A spindle bearing has to be held down in its housing, right beneath a running belt. Heights are from the bearing's upper face, positions from its axis.
- Bearing: 21 mm outside, standing 0.15 above the housing floor. Only the outer ring may be touched, beyond 19 mm diameter.
- Housing: a round pocket 24.2 across, with four side pockets of radius 2.5 round M1.6 threads at (±11.2, ±5.2).
- A pulley boss 14.5 across turns in the middle. The pulley's teeth, 19.9 across, begin at height 1.4, and the belt's lower edge runs at 1.5.
- Allow for 100 N of upward thrust.
- Dry indoor use; 600 a year.

There is 1.4 mm between the bearing and the pulley's teeth. A 1.2 mm sheet uses most of it and leaves 0.2 running clearance. Screw heads can't stand up beside the belt, so all four are countersunk. The M1.6 countersink is 0.85 deep and fits within the sheet.

The plate is a 23.8 mm disc with a 19.2 mm hole, so it overlaps the outer ring by 0.9 all round and touches nothing that turns. Four ears of radius 2.3 carry the screws outside the ring, each taking 100 / 4 = 25 N. Because the ring stands 0.15 proud, tightening the screws loads the bearing before the plate can reach the housing.

It is a flat outline, laser-cut from 304 stainless, with only the countersinks added. Steel keeps so thin a plate stiff.

The model, in FreeCAD:

```python
"""Bearing clamp."""

import math

import FreeCAD as App
import Part
from FreeCAD import Vector

CLEAR = {1.6: 1.8, 2: 2.2, 2.5: 2.7}
COUNTERSINK = {1.6: 3.5, 2: 4.4, 2.5: 5.5}
BEARING_SHOULDER_D = 19.2
CLAMP_D = 23.8
CLAMP_T = 1.2
CLAMP_BOLT_X = 11.2
CLAMP_BOLT_Y = 5.2
CLAMP_EAR_R = 2.3


def corners(x, y):
    return [(i * x, j * y) for i, j in ((1, 1), (-1, 1), (-1, -1), (1, -1))]


CLAMP_BOLTS = corners(CLAMP_BOLT_X, CLAMP_BOLT_Y)


def mouth(d, top):
    """A 90 degree countersink, d across at the face."""
    return Part.makeCone(0, d / 2, d / 2, top - Vector(0, 0, d / 2))


def bore(d, depth, top):
    return Part.makeCylinder(d / 2, depth, top - Vector(0, 0, depth))


def countersunk(shape, d, depth, top):
    shape = shape.cut(bore(CLEAR[d], depth, top))
    return shape.cut(mouth(COUNTERSINK[d], top))


def polar(r, angle):
    return Vector(r * math.cos(angle), r * math.sin(angle), 0)


def clamp_outline(across, ear):
    """A disc with four ears."""
    r = across / 2
    reach = math.hypot(CLAMP_BOLT_X, CLAMP_BOLT_Y)
    # Half the angle that an ear takes up on the rim of the disc
    half = math.acos((r**2 + reach**2 - ear**2) / (2 * r * reach))
    angles = [math.atan2(y, x) for x, y in CLAMP_BOLTS]
    edges = []
    for i, angle in enumerate(angles):
        start = polar(r, angle - half)
        end = polar(r, angle + half)
        following = polar(r, angles[(i + 1) % 4] - half)
        rim_middle = polar(r, (i + 1) * math.pi / 2)
        edges.append(Part.Arc(start, polar(reach + ear, angle), end).toShape())
        edges.append(Part.Arc(end, rim_middle, following).toShape())
    return Part.Face(Part.Wire(edges))


clamp = clamp_outline(CLAMP_D, CLAMP_EAR_R).extrude(Vector(0, 0, CLAMP_T))
clamp = clamp.cut(Part.makeCylinder(BEARING_SHOULDER_D / 2, CLAMP_T))
for x, y in CLAMP_BOLTS:
    clamp = countersunk(clamp, 1.6, CLAMP_T, Vector(x, y, CLAMP_T))

result = clamp
Part.show(result)
```
